Eight M12 cap screws on a 58 mm circle draw an aluminium joint housing on to the end of a hydraulic rod, with 65 kN each. They pass through the housing's 29 mm web, at the bottom of an 82 mm pocket, and the soft web must not be crushed under their heads. A 32 mm hole in the web's middle has to stay open for an oil pipe and returning oil. Counted from the web's face, the next part begins at 19 mm, and the heads are 12 mm high. The leg pushes and pulls with up to 79 kN at up to 100 Hz. 36 sets of screws are fitted a year.

A head of 18 mm on a 13.5 mm hole bears on only 111 mm², so 65 kN would press on the aluminium with 585 MPa and sink in. Loose washers don't help: the screws stand 22.2 mm apart, and an ordinary M12 washer is 24 mm wide.

One common washer solves both. It is a disc of 81 mm, which drops into the pocket with 0.5 mm to spare all round, and it has the web's 32 mm opening. Its net face is about 3,200 mm², so the mean pressure falls to 520 kN / 3,200 mm² = 162 MPa.

Mild steel would yield under the heads, so I take quenched and tempered 42CrMo4. At 6 mm thick it leaves 1 mm between the heads and the next part. It is laser-cut, and the eight holes are drilled.

The part in FreeCAD (millimetres):

```python
"""Tip washer."""

import math
import FreeCAD as App
import Part
from FreeCAD import Vector

ROD_D = 80
TIP_SCREW_R = 29
TIP_SCREW_ANGLES = range(0, 360, 45)
TIP_SCREW_HOLE_D = 13.5  # M12 clearance
HEAD_BORE = 32
TIP_WASHER_T = 6


def polar(r, angle, z):
    return Vector(r * math.cos(math.radians(angle)), r * math.sin(math.radians(angle)), z)


def make_tip_washer():
    """A cut plate: its edge, its windows, and its drilled holes."""
    washer = Part.makeCylinder((ROD_D + 1) / 2, TIP_WASHER_T)
    bore = Part.makeCylinder(HEAD_BORE / 2, TIP_WASHER_T + 2, Vector(0, 0, -1))
    holes = [Part.makeCylinder(TIP_SCREW_HOLE_D / 2, TIP_WASHER_T + 2, polar(TIP_SCREW_R, a, -1))
             for a in TIP_SCREW_ANGLES]
    return washer.cut([bore] + holes)


result = make_tip_washer()
Part.show(result)
```
